This rail ties the two sides of a wall-hung washbasin cabinet together at the top rear, against the wall. The sides are 570 mm apart. Measured from the rail's lower edge, each side carries two bolts at heights 18 and 82 mm, 7.5 mm from the wall; each takes a cam 15 mm in diameter and 12 mm deep, centred 34 mm from the side. The basin rests at height 100.

Hangers 19 mm wide push up under the lower edge beside each side, with up to 958 N each, touching it from 2 to 15 mm off the wall. At height 50, 38 mm from each side, a 6.3 mm screw clamps the rail and a steel corner bracket to the wall, pulling up to 960 N. The height must stay adjustable by ±6 mm, and a 10 mm drill must pass. The bracket's screws, 3.5 mm, sit 18 and 58 mm from the side, 14 mm above and below height 50. The air is damp; 10,000 are needed a year.

The bolts and the basin set the outline: 570 × 100 mm. I take 15 mm moisture-resistant MDF, sawn, bored, sealed and lacquered. On each hanger the edge bears 958 / (13 × 19) = 3.9 MPa, which the board stands.

The cam bores open towards the wall, where nobody sees them. They are 15.2 mm across and 12 deep, leaving 3 mm of board; the coats bring them to 15. An 8.2 mm bore from the end meets each one.

The locking screws pass through upright slots 20 × 12 mm. Around a 6.3 mm screw that gives ±6.8 mm in height, and the 10 mm drill goes through. The slots end 14 mm from the cam bores in height. The bracket's pilot holes, 2.5 mm and 12 deep, are bored from the room side. The edges stay square, as the basin and the wall cover them from splashes.

The part in OpenSCAD (millimetres):

```openscad
// Rear rail, lying with its wall side up: x = 0 is midway between the cabinet's sides, y is the height from the
// lower edge, and the main face, at z = 0, goes against the wall.

$fn = 96;

LEFT = -1;
RIGHT = 1;
HANDS = [LEFT, RIGHT];
WIDTH = 600;
BOARD = 15;
INSIDE = WIDTH - 2 * BOARD;
REAR_RAIL = 100;
REAR_RAIL_CAMS = [18, 82];
// sealer and lacquer bring the cam bore to the standard 15, and the bolt's bore to 8
CAM_BORE = 15.2;
CAM_DEPTH = 12;
CAM_SETBACK = 34;
BOLT_BORE = 8.2;
PILOT = 2.5;
PILOT_DEPTH = 12;
BRACKET_HOLES = [for (along = [18, 58], up = [-14, 14]) [along, up]];
BRACKET_SLOT_AT = 38;
BRACKET_SLOT = [20, 12];  // upright, for the hangers' whole range; the wall drill and the plug pass through
LOCK_SCREWS = [for (hand = HANDS) [hand * (INSIDE / 2 - BRACKET_SLOT_AT), REAR_RAIL / 2]];
EPS = 0.01;

// Flat-bottomed holes in the main face or its reverse.
module bores(points, diameter, depth, reverse = false) {
    for (p = points)
        translate([p[0], p[1], reverse ? -BOARD - EPS : -depth])
            cylinder(d = diameter, h = depth + EPS);
}

// A cam bore in the face, and a bolt bore that meets it from the end.
module cam_bores(length, heights) {
    points = [for (end = HANDS, y = heights) [end * (length / 2 - CAM_SETBACK), y]];
    bores(points, CAM_BORE, CAM_DEPTH);
    for (end = HANDS, y = heights)
        translate([end * (length / 2 - CAM_SETBACK), y, -BOARD / 2])
            rotate([0, end * 90, 0])
                cylinder(d = BOLT_BORE, h = CAM_SETBACK + EPS);
}

// Upright slots through the board.
module slots(points, size) {
    for (p = points)
        translate([p[0], p[1], -BOARD - EPS])
            linear_extrude(height = BOARD + 2 * EPS)
                hull()
                    for (side = [-1, 1])
                        translate([0, side * (size[0] - size[1]) / 2])
                            circle(d = size[1]);
}

module rail() {
    pilots = [for (end = HANDS, hole = BRACKET_HOLES)
        [end * (INSIDE / 2 - hole[0]), REAR_RAIL / 2 + hole[1]]];

    difference() {
        translate([-INSIDE / 2, 0, -BOARD])
            cube([INSIDE, REAR_RAIL, BOARD]);
        cam_bores(INSIDE, REAR_RAIL_CAMS);
        slots(LOCK_SCREWS, BRACKET_SLOT);
        bores(pilots, PILOT, PILOT_DEPTH, reverse = true);
    }
}

rail();
```
